As a circuit breaker trips, a pair of hooks swings away and must knock its toggle out of line; the pin that does so sits in 6 mm honed holes in both hooks, which are 4 mm thick and lie from 4.3 to 8.3 mm either side of the middle plane. It strikes the edges of two links, from 8.6 to 13.6 mm either side, and 20 mm to the left of the middle it also holds the end loop of the hooks' return spring, 1.2 mm wire with 7.6 mm inside, which pulls with about 50 N. Each of the 20,000 pins a year takes 8,000 such blows.

One straight pin can do both jobs if its ends reach far enough. On the right it stops at 13.6 mm, level with the link's outer face, so the link is struck over almost its full 5 mm. On the left it runs on to 23 mm for the spring.

The part in the hooks is 6.03 mm, a press fit in their 6 mm holes. The ends are 5.94 mm, so they pass through the holes freely and only the middle has to be pressed.

A neck 2 mm wide and 3.6 mm thick, 20 mm from the middle, keeps the spring's loop from sliding off. The loop, 7.6 mm inside, slips over the end. The spring's 50 N acts 11.7 mm outside the hook and bends the pin with about 28 MPa.

The blows call for a hard surface: 42CrMo4, cut and pointed on the header, grooved, hardened to 52 HRC and ground.

CAD program (FreeCAD, mm):

```python
"""Kicker pin. Its ends reach over the lower links; the hook spring pulls on the longer one."""

import FreeCAD as App
import Part
from FreeCAD import Vector


def row(count, pitch, middle=0):
    return [middle + (k - (count - 1) / 2) * pitch for k in range(count)]


PLAY = 0.06  # running fits, off the shaft
HARD_TIGHT = 0.03
FORK = 4.3
CRANK_T = 5
NECKS = {"opening": (4, 4), "handle": (4, 4), "hook": (3.6, 7), "pawl": (2, 2), "closing pawl": (2, 2), "interlock": (2, 2)}  # what the two hooks of each pulling spring lie round
UPPER_LINK_T = 4
LOWER_LINK_X = 8.6
HOOK_HALF = FORK + UPPER_LINK_T
KICKER_D = 6
HOOK_SPRING_X = -20


def steps(start, *lengths):
    """A turned piece along z: from start, each (diameter, up to z) in turn."""
    pieces = []
    for d, end in lengths:
        pieces.append(Part.makeCylinder(d / 2, end - start, Vector(0, 0, start)))
        start = end
    return pieces[0].multiFuse(pieces[1:]).removeSplitter()


def end_rims(piece):
    """The outer edges of a turned piece's two ends."""
    rims = [e for e in piece.Edges if isinstance(e.Curve, Part.Circle)]
    rims.sort(key=lambda e: e.CenterOfMass.z)
    return [rims[0], rims[-1]]


loose, neck = KICKER_D - PLAY, row(2, 2, HOOK_SPRING_X)
pin = steps(neck[0] - 2, (loose, neck[0]), (NECKS["hook"][0], neck[1]), (loose, -HOOK_HALF), (KICKER_D + HARD_TIGHT, HOOK_HALF), (loose, LOWER_LINK_X + CRANK_T))
pin = pin.makeChamfer(0.4, end_rims(pin))

result = pin
Part.show(result)
```
